Along each side of a folding chair's seat runs a member that carries the seat's load to the legs and acts as one bar of the folding linkage. Take the front pivot as datum, and as level the seat's front part, which rises 9° forward when the chair is open. The rear pivot is 132 mm behind and 33 mm above it; both are 6.2 mm rivet shoulders running sideways. A front crossbar is welded to the inner face, centred 150 mm ahead and 10.5 mm below, and brings down up to 700 N. A rear crossbar, 15 mm high, is welded underneath at the rear pivot. There is 19 mm of width between the leg's spacer and the seat panel, and the panel's corner closes the space 185 mm ahead. Folded, the chair should be thin. 400,000 a year are needed, for use outdoors.

A straight member through both pivots would be 45 mm below the datum by the time it reached 180 mm ahead, and would stand out when the chair is folded. So the rail is bent once by 13°: the front part runs straight ahead, 3 mm below the datum, and the tail rises to the rear pivot and ends 22 mm beyond it.

The load wants height and the room allows little width, which suits flat steel tube, 15 x 30 x 1 mm in S355. At the front pivot the moment is 700 N x 150 mm = 105 Nm; with a modulus of about 600 mm³ through the pivot's hole that is some 175 MPa, half the yield strength of S355.

The bend has a 300 mm radius, gentle enough for a 1 mm wall. The front pivot's hole falls just inside the curve, so both 6.5 mm holes are drilled in a jig after bending, which also keeps their spacing true. They lie close to mid-height, where bending stress is low.

The part in OpenSCAD (millimetres):

```openscad
/*
Seat rail. The origin is the front pivot, midway across the rail's width; +z is ahead and +y is down.

B, C and D are pivots in the folded chair's own coordinates, as points [y, z].
C is the rail's rear pivot and D its front one; B, higher on the rear leg, serves to place C.
*/

$fn = 96;
eps = 0.01;

function heading(degrees) = [cos(degrees), sin(degrees)];

REAR_LEAN = 1.5;  // of the rear leg in the folded chair, in degrees
B = [-35, 513];
BC = 74;
C = B - BC * heading(90 + REAR_LEAN);
D = [0, 571];  // front pivot
PIVOT_HOLE = 6.5;
RAIL_W = 15;
RAIL_H = 30;
RAIL_WALL = 1;
BOX_CORNER = 2;
RAIL_Y = 3;
RAIL_FRONT = 180;
RAIL_TAIL = 22;  // the tail lies beyond pivot C
RAIL_BEND = 13;
RAIL_R = 300;
BEND_STEPS = 26;

RAIL_WAY = heading(-90 - RAIL_BEND);
RAIL_KNEE = C - D - RAIL_WAY * (C[0] - RAIL_Y) / RAIL_WAY[0];
RAIL_END = C - D + RAIL_TAIL * RAIL_WAY;
BEND_REACH = RAIL_R * tan(RAIL_BEND / 2);  // knee to either end of the arc
BEND_CENTRE = RAIL_KNEE + [-RAIL_R, BEND_REACH];

// Rounded rectangle, counterclockwise
function section(width, height, corner) = [
    for (q = [0 : 3], k = [0 : $fn / 4])
        let (
            sx = (q == 0 || q == 3) ? 1 : -1,
            sy = q < 2 ? 1 : -1
        )
        [sx * (width / 2 - corner), sy * (height / 2 - corner)]
            + corner * heading(90 * q + 360 * k / $fn)
];

// Stations from front to tail, each [point, turn]; extra lengthens both ends
function path(extra) = concat(
    [[[RAIL_Y, RAIL_FRONT + extra], 0]],
    [
        for (i = [0 : BEND_STEPS])
            let (turn = RAIL_BEND * i / BEND_STEPS)
            [BEND_CENTRE + RAIL_R * heading(-turn), turn]
    ],
    [[RAIL_END + extra * RAIL_WAY, RAIL_BEND]]
);

module bar(width, height, corner, extra = 0) {
    outline = section(width, height, corner);
    stations = path(extra);
    n = len(outline);
    last = len(stations) - 1;

    polyhedron(
        points = [
            for (s = stations, p = outline)
                let (q = s[0] + p[1] * heading(-s[1]))
                [p[0], q[0], q[1]]
        ],
        faces = concat(
            [[for (j = [n - 1 : -1 : 0]) j]],
            [
                for (i = [0 : last - 1], j = [0 : n - 1])
                    let (k = (j + 1) % n)
                    [i * n + j, i * n + k, (i + 1) * n + k, (i + 1) * n + j]
            ],
            [[for (j = [0 : n - 1]) last * n + j]]
        ),
        convexity = 4
    );
}

module rail() {
    difference() {
        bar(RAIL_W, RAIL_H, BOX_CORNER);
        bar(RAIL_W - 2 * RAIL_WALL, RAIL_H - 2 * RAIL_WALL, BOX_CORNER - RAIL_WALL, eps);
    }
}

module pivots() {
    for (p = [C, D])
        translate([0, p[0] - D[0], p[1] - D[1]])
            rotate([0, 90, 0])
                cylinder(h = 2 * RAIL_W, d = PIVOT_HOLE, center = true);
}

difference() {
    rail();
    pivots();
}
```
